A robot arm runs on a welded steel rail bed, which stands on a machine's deck. This part is one of the bed's feet.

Take the bed's centreline and the side of the deck's cross beam as datum.
- Above: two bed beams, each 80 mm wide, centred 203 mm either side of the centreline.
- Below: a levelling shim of about 1 mm, then the 6 mm deck, stiffened by an 80 mm wide cross beam. The foot should bear over that beam. On the bed's outer side the beam ends 205 mm from the centreline.
- Two M12 × 20 bolts come up through the deck, with 2.5 mm washers, 80 mm either side of the centreline and 25 mm clear of the cross beam's side. In the bed's middle two feet share one cross beam, half each; there the bolts are 66 mm clear of its side.
- The bed is 490 mm wide; nothing may stick out past it.
- Worst load: 5 kN down on one bed beam while the other lifts with 3 kN.
- 800 a year.

One plate across both bed beams keeps them square to each other and gives the bolts a home between them. I cut it by laser from 12 mm S235, tap it, and weld it under the beams.

It is 486 mm long, 2 mm inside the bed's width at each end. Its 130 mm width is the cross beam's 80, the 25 to the bolts, and 25 beyond them to the edge. In the bed's middle the same foot takes 39 mm of the shared beam and the 66 to the bolts.

After washer, deck and shim, 10.5 mm of bolt remains, so 12 mm of plate uses all of it. The lifting beam bends the plate about the bolt: 3 kN × 123 mm = 369 N m. Through the hole, 118 × 12² / 6 = 2,832 mm³, which gives 130 N/mm². The downward load goes straight through the shim, save on the bed's outer side, where the bed beam's outer wall stands about 36 mm past the cross beam's end. Half of the 5 kN on that lever is 90 N m; only the plate over the cross beam is sure to take it, and in the bed's middle that is 39 mm. Its 39 × 12² / 6 = 936 mm³ gives 96 N/mm², which S235 carries.

The part in build123d (millimetres):

```python
"""Bed foot. x = 0 is the bed's centreline, y = 0 the plate's middle and z = 0 its underside.
The cross beam's side lies at y = 15, or at y = -26 in the bed's middle."""

from functools import cache
from build123d import *

UP = Location()
CUT = Mode.SUBTRACT
RAIL_W = 490
BED_FOOT_T = 12
BED_FOOT_W, BED_BOLT_X, BED_BOLT_Y = 130, 80, 40


def listed(at):
    return list(at) if isinstance(at, (list, tuple)) else [at]


def raised(places, height):
    return [p * Pos(0, 0, height) for p in listed(places)]


def placed(shape, at, mode):
    with Locations(*listed(at)):
        add(shape, mode=mode)


def rod(d, z0, z1, at=UP, mode=Mode.ADD):
    with Locations(*raised(at, (z0 + z1) / 2)):
        Cylinder(d / 2, abs(z1 - z0), mode=mode)


def prism(sketch, z0, z1, at=UP, mode=Mode.ADD):
    with BuildPart() as solid:
        extrude(Pos(0, 0, z0) * sketch, amount=z1 - z0, dir=(0, 0, 1))
    placed(solid.part, at, mode)


def outline(*points):
    """A polygon; a corner given as (x, y, radius) is rounded."""
    if sum(a[0] * b[1] - a[1] * b[0] for a, b in zip(points, points[1:] + points[:1])) < 0:
        points = points[::-1]
    with BuildSketch() as sketch:
        Polygon(*[p[:2] for p in points], align=None)
        for x, y, radius in [p for p in points if len(p) > 2 and p[2]]:
            fillet(sketch.vertices().sort_by_distance((x, y, 0))[0], radius)
    return sketch.sketch


def oblong(x0, x1, y0, y1, radius=0):
    return outline((x0, y0, radius), (x1, y0, radius), (x1, y1, radius), (x0, y1, radius))


def centred(w, h, radius=0):
    return oblong(-w / 2, w / 2, -h / 2, h / 2, radius)


@cache
def make_bed_foot():
    with BuildPart() as foot:
        prism(centred(RAIL_W - 4, BED_FOOT_W, 3), 0, BED_FOOT_T)
        rod(12, 0, BED_FOOT_T, [Pos(x, BED_BOLT_Y, 0) for x in (-BED_BOLT_X, BED_BOLT_X)], CUT)
    return foot.part


result = make_bed_foot()
```
